The welded wheel of a centrifugal fan has 24 of these blades between a back plate 2.5 mm thick and a front ring 1.5 mm thick, which stand 120 mm apart. Both plates are 230 mm in diameter, and the ring's eye is 184 mm. Each has 24 radial slots, 7.3 × 1.8 mm, centred on a 100 mm radius, in which the blades locate. The blades must push air outward with a forward curve, and stay within the wheel's diameter and outside its eye. The wheel turns at 2,110 rpm in warm, damp air. At 1,500 generators a year, 36,000 blades are needed.

36,000 a year pay for a blanking tool, so the blade is one simple outline stamped from 1.5 mm DC01 strip, with a single bend made on the brake. The sheet fits the 1.8 mm slots with 0.3 mm of play.

The blade stands radially from 93 mm, just outside the eye. Near its outer edge it bends forward by 50°, and its tip ends at about 114 mm, inside the 115 mm rim. That one bend serves as the forward curve. A 7 mm tab at each end, 2.5 mm long, enters the slots and is fused there by TIG, so the blades locate themselves for welding.

A blade weighs about 33 g. At 2,110 rpm it pulls outward with some 170 N, or 85 N on each tab, about 8 MPa in shear. Bending between the plates stays under 60 MPa. The welded wheel is zinc plated.

The part in OpenSCAD (millimetres):

```openscad
/*
Fan blade. Curved forward, with a tab at each end.

X = 0 is the slots' centre, 100 mm from the wheel's axis, and X points outward.
Y runs from the back plate's inner face to the front ring. The wheel turns towards -Z.
*/

$fn = 96;

T = 1.5;
T_BASE = 2.5;
WHEEL_W = 120;
TAB_W = 7;

angle = 50;
back = 2 * T * tan(angle / 2);
bend = 8 - back;  // where the flat ends and the fold begins
run = 9 - back;

// Point of the fold at radius r, t degrees past the flat
function fold(r, t) = [bend + r * sin(t), r * cos(t) - 2 * T];

// The blade's section: flat, bend of inside radius T, straight flange
module section() {
    steps = ceil($fn * angle / 360);
    flange = run * [cos(angle), -sin(angle)];

    polygon(concat(
        [[-7, 0]],
        [for (i = [0 : steps]) fold(2 * T, angle * i / steps)],
        [fold(2 * T, angle) + flange, fold(T, angle) + flange],
        [for (i = [steps : -1 : 0]) fold(T, angle * i / steps)],
        [[-7, -T]]
    ));
}

module blade() {
    translate([0, WHEEL_W, 0])
        rotate([90, 0, 0])
            linear_extrude(height = WHEEL_W)
                section();
}

module tabs() {
    translate([0, WHEEL_W / 2, -T / 2])
        cube([TAB_W, WHEEL_W + 2 * T_BASE, T], center = true);
}

union() {
    blade();
    tabs();
}
```
